Three belt stages on a mower each have a tensioning idler. I want one carrier for all of them, 900 pieces a year.

It lies flat on a plate. The idler turns on a 25 mm stud that stands on the carrier; the middle of the belts is 60 mm above the plate. Two M8 bolts with 16 mm washers, 18 mm apart, hold the carrier down. They stand in line with the stud. On one stage they are 54 and 72 mm from its axis, and tensioning moves the idler toward them. On the other two they are 48 and 66 mm away, and tensioning moves it off.

Every stage needs at least 20 mm to slacken and 20 mm to take up. The belts press on the idler with up to 500 N along the line of travel. An adjusting screw acts on the stud. Dust and damp are normal.

One slot can serve both bolt patterns. Its end centres lie 26 and 94 mm from the stud. With bolts at 54 and 72 mm, the carrier moves 28 mm inward to tension and 22 mm outward to slacken. With bolts at 48 and 66 mm, the same two figures come out in the opposite directions. So a single part covers all three stages.

The load stands high above the plate and tries to bend the carrier between stud and bolts. I use 7.94 mm S235, 32 mm wide. Beside the 9 mm slot 23 mm of width is left, and 500 N at 56 mm above mid-thickness gives 28,000 / 242 = 116 MPa, half the yield stress.

The outline is a plain strip of 123 mm with rounded corners, laser cut complete with its slot. It is zinc plated together with its welded stud, since a thick coat would wear off where it slides.

CAD program (CadQuery, mm):

```python
"""Idler slider."""

import cadquery as cq

HEAVY = 7.94
CLEAR = {3: 3.4, 4: 4.5, 5: 5.5, 6: 6.6, 8: 9, 10: 11, 12: 13.5}  # ISO 273 clearance holes
SLIDER_W, SLIDER_SLOT, SLIDER_TAIL = 32, (26, 94), 107  # the slot gives 22 to slacken, and 28 to take up a belt's tolerance and stretch

slider = (
    cq.Workplane("XY")
    .center((SLIDER_TAIL - SLIDER_W / 2) / 2, 0)
    .rect(SLIDER_TAIL + SLIDER_W / 2, SLIDER_W)
    .extrude(HEAVY)
    .edges("|Z")
    .fillet(10)
    .faces(">Z")
    .workplane(origin=((SLIDER_SLOT[0] + SLIDER_SLOT[1]) / 2, 0, 0))
    .slot2D(SLIDER_SLOT[1] - SLIDER_SLOT[0] + CLEAR[8], CLEAR[8])
    .cutThruAll()
)

result = slider
```
